Needed: 1,500 a year, one for each crimping head.

- It ties two hardened side plates together at the tail of the fixed jaw. The plates are 4 mm thick, with inner faces 12 mm apart and 8 mm holes in line.
- The jaw's tail is 12 mm thick and fills the gap. It has a slot 8.1 mm wide and 8.4 mm long, and slides in it by up to 0.3 mm while the jaw is being set. After that everything is clamped.
- The stud keeps the tail at its height. The jaw's main stud takes nearly all the crimp force, so less than 1 kN comes across this one.
- Both ends must be reachable with a spanner.
- Indoors, with oil nearby.

Position matters more here than strength. At 1 kN the shear is only 1,000 / (2 × 50) = 10 N/mm². The body is 7.97 mm in diameter, which fits the plates' 8 mm holes closely and lets the jaw's slot slide.

The body is 19 mm long, while plates and jaw together measure 20 mm. It ends 0.5 mm inside each outer face, so the nuts press on the plates.

An M6 thread at each end stands 7.5 mm out. A spring washer and a nut take 1.6 + 5.2 = 6.8 mm of that. A relief, 4.6 mm in diameter and 1.6 mm wide, separates thread from body, so the nut can run down fully.

The stud is turned from 42CrMo4 and blackened. The two ends are alike.

The part in build123d (millimetres):

```python
"""Rear stud."""

from build123d import *

PLATE_T = 4
JAW_W = 12
HEAD_HALF = JAW_W / 2 + PLATE_T
PIN_LEAD = 0.4
SLIP = 0.03
STUD_BODY = {8: 10, 6: 8, 4: 5}  # thread: fitted body
STUD_OUT = {8: 9.2, 6: 7.5, 4: 5.5}  # thread: length outside each side plate
STUD_RELIEF = {8: (6.2, 2), 6: (4.6, 1.6), 4: (3, 1.2)}  # thread: diameter, width
STUD_BODY_L, STUD_LEAD = 2 * HEAD_HALF - 1, 0.3


def plain_pin(d, length, lead=PIN_LEAD):
    with BuildPart() as pin:
        Cylinder(d / 2, length)
        chamfer(pin.edges().filter_by(GeomType.CIRCLE), lead)
    return pin.part


def grooved(shaft, root, start, width):
    """A shaft with a groove toward each end, which begins that far from its middle."""
    with BuildPart() as part:
        add(shaft)
        with Locations((0, 0, start), (0, 0, -start - width)):
            add(ring(root, 2 * root, width), mode=Mode.SUBTRACT)
    return part.part


def ring(bore, outside, height):
    with BuildPart() as part:
        with BuildSketch():
            Circle(outside / 2)
            Circle(bore / 2, mode=Mode.SUBTRACT)
        extrude(amount=height)
    return part.part


d = 6

with BuildPart() as stud:
    add(plain_pin(d, 2 * (HEAD_HALF + STUD_OUT[d]), (d - STUD_RELIEF[d][0]) / 2))
    add(plain_pin(STUD_BODY[d] - SLIP, STUD_BODY_L, STUD_LEAD))

result = grooved(stud.part, STUD_RELIEF[d][0], STUD_BODY_L / 2, STUD_RELIEF[d][1])
```
